- A 2 mm braided cord raises and lowers a robot's arm. This part is where the cord is tied to the arm.
- It lies on a flat plate on the arm's inner side. The plate ends 7.5 mm past the two threaded points toward the arm's back, so the tie point is open from both sides.
- Datum: the lower of two M3 threaded points. The other is 30 mm further toward the tip.
- The cord's tie point is 40 mm toward the arm's back and 48 mm toward the tip.
- Pull: up to 50 N. Its direction swings widely in the arm's plane as the arm moves, and up to 7.6° out of it.
- The cord must not chafe, and the joint must stay tight over a season.
- Room: 12 mm out from the plate.
- Two a year.

A cord that swings round its tie point would saw itself on the edge of thin metal. I use 10 mm acetal, which is slippery and gives the cord a broad bearing. The eye is 8 mm, with 7 mm of material left beyond it on two sides. The tied cord bends over both of its rims and over the outer edges beside it, and would still chafe if they were square. So both rims and the whole outline are rounded to a radius of 2 mm, which leaves 3 mm of flat face between the eye and the nearest edges.

The body runs along both screws and then leans out to the eye. Its outline is 61 × 69 mm, laser-cut with 7 mm corner radii. A corner-rounding cutter then goes round the outline and the eye on both faces.

Acetal creeps under a screw head, and the joint would loosen. So the two holes are drilled to 6.1 mm for metal sleeves as long as the acetal is thick. The screws clamp the sleeves, and the plastic is only held in place. A plain M3 button head, 5.7 mm across, would slip into the 6.1 mm holes and let the plastic off its sleeves. So the screws need flanged button heads, 6.9 mm across and 1.65 mm high, which end 11.65 mm out from the plate. Plain heads on 0.5 mm washers would stand 12.15 mm out, over the 12 mm allowed.

At worst the pull acts 52 mm from the screws' midpoint: 50 N × 52 mm over a 30 mm pitch is 87 N, plus 25 N direct. On a 6 × 10 mm hole wall that is about 2 MPa.

The part in CadQuery (millimetres):

```python
"""Cord cleat. The origin is the arm's pivot; x runs toward the arm's back, y toward its tip, z through the thickness.
The brief's datum, the lower threaded point, lies at (48, 370)."""

import cadquery as cq

FRONT_V = -22
BACK_V = 48
SPACER_D = 6
TIE_W = (385, 616)
TIE_SPREAD = 15
CLEAT_T, CLEAT_EYE, EYE_D = 10, (88, 418), 8
ROUNDING = 2  # the tied cord bends over the eye's rims and the outer edges beside it


def tie_bolts(w):
    return [(FRONT_V, w), (BACK_V, w - TIE_SPREAD), (BACK_V, w + TIE_SPREAD)]


def rounded(corners, radius):
    """A polygon with rounded corners, as a sketch."""
    return cq.Sketch().polygon([*corners, corners[0]]).vertices().fillet(radius).reset()


(v, w), low, high = CLEAT_EYE, TIE_W[0] - TIE_SPREAD - 10, TIE_W[0] + TIE_SPREAD + 10
outline = rounded([(BACK_V - 10, low), (v - 14, low), (v + 11, low + 26), (v + 11, w + 11), (v - 12, w + 11), (v - 26, high), (BACK_V - 10, high)], 7)
cleat = (
    cq.Workplane("XY")
    .placeSketch(outline)
    .extrude(CLEAT_T)
    .faces(">Z")
    .workplane(origin=(0, 0, 0))
    .pushPoints([CLEAT_EYE])
    .hole(EYE_D)
    .faces("|Z")
    .edges()
    .fillet(ROUNDING)
    .faces(">Z")
    .workplane(origin=(0, 0, 0))
    .pushPoints(tie_bolts(TIE_W[0])[1:])  # for the sleeves; their rims stay square
    .hole(SPACER_D + 0.1)
)

result = cleat
```
